Connect four battery cells in a drone's pack: two in parallel, in series with the next two.

- The cells' ends lie in one row, 21.8 mm apart, and in one plane.
- Round a cell's positive button the can's rim, which is negative, lies only 0.3 mm lower. A fish-paper ring, 0.25 mm thick, covers it and must be in place before the strip goes on.
- Current through the pack: 13 A for most of an hour, up to 48 A in bursts.
- Round pegs, 9.0 mm across at the height of the cells' ends, stand along one side of the row on a line 10.9 mm from the cells' centres.
- The next conductor in the row begins 15.8 mm beyond the centre of an outer cell; keep well clear of it.
- A plastic holder lies flat on top, so there is hardly any height.
- The joint to the cells must survive vibration.
- The pack needs four of these, so 80,000 a year.

All the current crosses the gap between the second and third cell, so that section sets the size. The pegs leave 6.4 mm on their side of the cells' centres. A 12 mm strip, centred on the cells, uses nearly all of it and keeps 0.4 mm clear.

In copper, 0.2 mm is thick enough. Over the 21.8 mm between the middle cells the resistance is about 0.16 mΩ, which makes 0.03 W at 13 A and 0.4 W at 48 A. Nickel would give about four times that heat. Copper conducts too well for easy spot welding, so the strip is laser-welded to the cells.

It is 77.4 mm long and ends 6 mm beyond the outer cells' centres, which leaves 9.8 mm to the next conductor. The blank is pierced and cut in a die, with 2 mm corners. A 2.5 mm pilot hole in the middle locates it; there the section is still 9.5 × 0.2 = 1.9 mm².

The part in CadQuery (millimetres):

```python
"""Long strip."""

import cadquery as cq

CELL_PITCH = 21.8
STRIP_THICK = 0.2
STRIP_WIDTH = 12
STRIP_END = 6
LONG_STRIP = (3 * CELL_PITCH + 2 * STRIP_END, STRIP_WIDTH)
STRIP_PILOT = 2.5
corner = 2

result = (
    cq.Workplane("XY")
    .box(*LONG_STRIP, STRIP_THICK, centered=(True, True, False))
    .edges("|Z")
    .fillet(corner)
    .cut(cq.Workplane("XY").circle(STRIP_PILOT / 2).extrude(STRIP_THICK))
)
```
